A skateboard truck's steering ring is held between two springs on one pin; this is the lower one.

- Pin: 9.52 mm steel.
- Above: a flat seat in the ring, 25.4 mm across with a 1.5 mm corner radius, round a 16.6 mm hole that the pin passes through.
- Below: a steel cup washer, 21.8 mm across, with a 15.4 mm floor and an inside bend of 2.4 mm. It is this small because it works in a recess only about 25 to 27 mm from front to back.
- Seat to washer: 8.5 mm as shipped, and about 1 mm less when the rider tightens the nut.
- The ring tilts up to 18° each way. The spring must keep pressing on it, help to centre it, and damp wobble.
- 50,000 a year, for outdoor use.

The seats differ in size, and that settles the shape: a cone, 25 mm across in the ring and 17.5 mm in the washer. A full-width barrel would overhang the small washer and be cut by its rim.

Like any spring this short, it has to take a large tilt, so I use polyurethane rubber of 90 Shore A, which also damps. It is poured hot and cured in a mould.

Free height is 9.5 mm, so 1 mm of squeeze is built in and the ring has no slack. The top 2.5 mm is almost straight, to sit squarely in the ring's seat, with a 1.5 mm edge radius to match its corner. The foot is rounded by 2.2 mm to lie in the washer's bend. A 9.7 mm bore, slightly wider at the foot, slides over the pin.

CAD program (CadQuery, mm):

```python
"""Road bushing."""

import cadquery as cq

BUSH_D, BUSH_BORE, BUSH_DRAFT, BUSH_BAND, BUSH_EDGE, BUSH_FOOT = 25, 9.7, 0.15, 2.5, 1.5, 2.2
CONE_H, CONE_D = 8.5, 17.5
PRELOAD = 1  # the bushing's free height over its fitted one
height = CONE_H
small_d = CONE_D

top = height + PRELOAD
band_r = BUSH_D / 2 - BUSH_DRAFT * BUSH_BAND / top
bush = (
    cq.Workplane("XZ")
    .polyline([
        (BUSH_BORE / 2 + BUSH_DRAFT, 0),
        (small_d / 2, 0),
        (band_r, top - BUSH_BAND),
        (BUSH_D / 2, top),
        (BUSH_BORE / 2, top),
    ])
    .close()
    .revolve(360, (0, 0, 0), (0, 1, 0))
    .faces("<Z").edges(cq.selectors.RadiusNthSelector(-1)).fillet(BUSH_FOOT)
    .faces(">Z").edges(cq.selectors.RadiusNthSelector(-1)).fillet(BUSH_EDGE)
)

result = bush
```
